In a kitchen scale, each of two coil springs pulls the weighing frame up through a small washer caught between its coils. What is missing is the link from washer to frame, 200,000 a year. Measured down the spring's axis from the washer's middle, the frame offers a bridge of 1.5 mm sheet whose lower edge is at 11.3 mm; it is 2.3 mm high, with a 2.4 mm wide slot below it. The washer is 0.8 mm thick with a 2.2 mm hole, and sits tilted by 6°. It must be free to turn on this piece while the scale is being set. All this happens inside the coils, which are 10.8 mm wide inside. The pull reaches 17 N, and the piece should hang in the frame without tools.

A headed wire hook does this in one piece. The stem passes the washer's hole, the washer turns on the head, and the other end hooks under the frame's bridge.

Wire of 1.6 mm leaves 0.6 mm of play in the washer, enough for its tilt, and passes the 2.4 mm slot. The hook is bent to a 2.5 mm radius on the wire's middle line, so it is 6.6 mm wide and clears the coils. A neck bent the other way brings the hook's centre back onto the stem's line, so the pull stays straight. At the hook's side 17 N x 2.5 mm gives about 106 N/mm² of bending, which cold-heading steel C10C takes.

The hook closes round 240°, so it doesn't slip off the bridge while the spring pulls. The head, 3.2 mm across and 0.8 mm thick, won't pass the washer's hole, so it is upset once the washer is on the stem. Zinc plating keeps off rust.

The part in FreeCAD (millimetres):

```python
"""Span hook. Z runs down the spring's axis from the spring's upper end; the washer's middle is at z = 61.6."""

from math import atan2, cos, degrees, radians, sin, sqrt, tan
import FreeCAD as App
import Part
from FreeCAD import Vector

FRAME_T = 1.5
SPRING_WIRE = 1.2
COIL_D = 12
COILS = 21
COIL_PITCH = 2.6
WORKING_COILS = 19.5
SPAN_T = 0.8
HOOK_WIRE, HOOK_R, HOOK_NECK, HOOK_HEAD, HOOK_SLOT, HOOK_DROP = 1.6, 2.5, 60, (3.2, 0.8), 2.4, 4.5
SPRING_L = COILS * COIL_PITCH + 2 * COIL_D
SPAN_TILT = degrees(atan2(COIL_PITCH / 2, COIL_D))
SPAN_Z = COIL_D + WORKING_COILS * COIL_PITCH - (SPRING_WIRE + SPAN_T) / 2 - 0.1
HOOK_Z = SPRING_L - HOOK_DROP - HOOK_SLOT / 2 - sqrt((HOOK_R - HOOK_WIRE / 2) ** 2 - (FRAME_T / 2) ** 2)
HOOK_STEM = SPAN_Z - SPAN_T / 2 - HOOK_HEAD[0] / 2 * tan(radians(SPAN_TILT)), HOOK_Z - 2 * HOOK_R * sin(radians(HOOK_NECK))

head, neck = HOOK_STEM
bend = radians(HOOK_NECK)
stem_start = Vector(0, 0, head)
stem_end = Vector(0, 0, neck)
bend_mid = Vector(HOOK_R * (1 - cos(bend / 2)), 0, neck + HOOK_R * sin(bend / 2))
bend_end = Vector(HOOK_R * (1 - cos(bend)), 0, neck + HOOK_R * sin(bend))
path = Part.Wire([
    Part.LineSegment(stem_start, stem_end).toShape(),
    Part.Arc(stem_end, bend_mid, bend_end).toShape(),
    Part.Arc(bend_end, Vector(HOOK_R, 0, HOOK_Z), Vector(-HOOK_R, 0, HOOK_Z)).toShape(),
])
profile = Part.Wire(Part.makeCircle(HOOK_WIRE / 2, stem_start))
wire = path.makePipeShell([profile], True, False)

head_d, head_t = HOOK_HEAD
button = Part.makeCylinder(head_d / 2, head_t, Vector(0, 0, head - head_t))

result = wire.fuse(button)
Part.show(result)
```
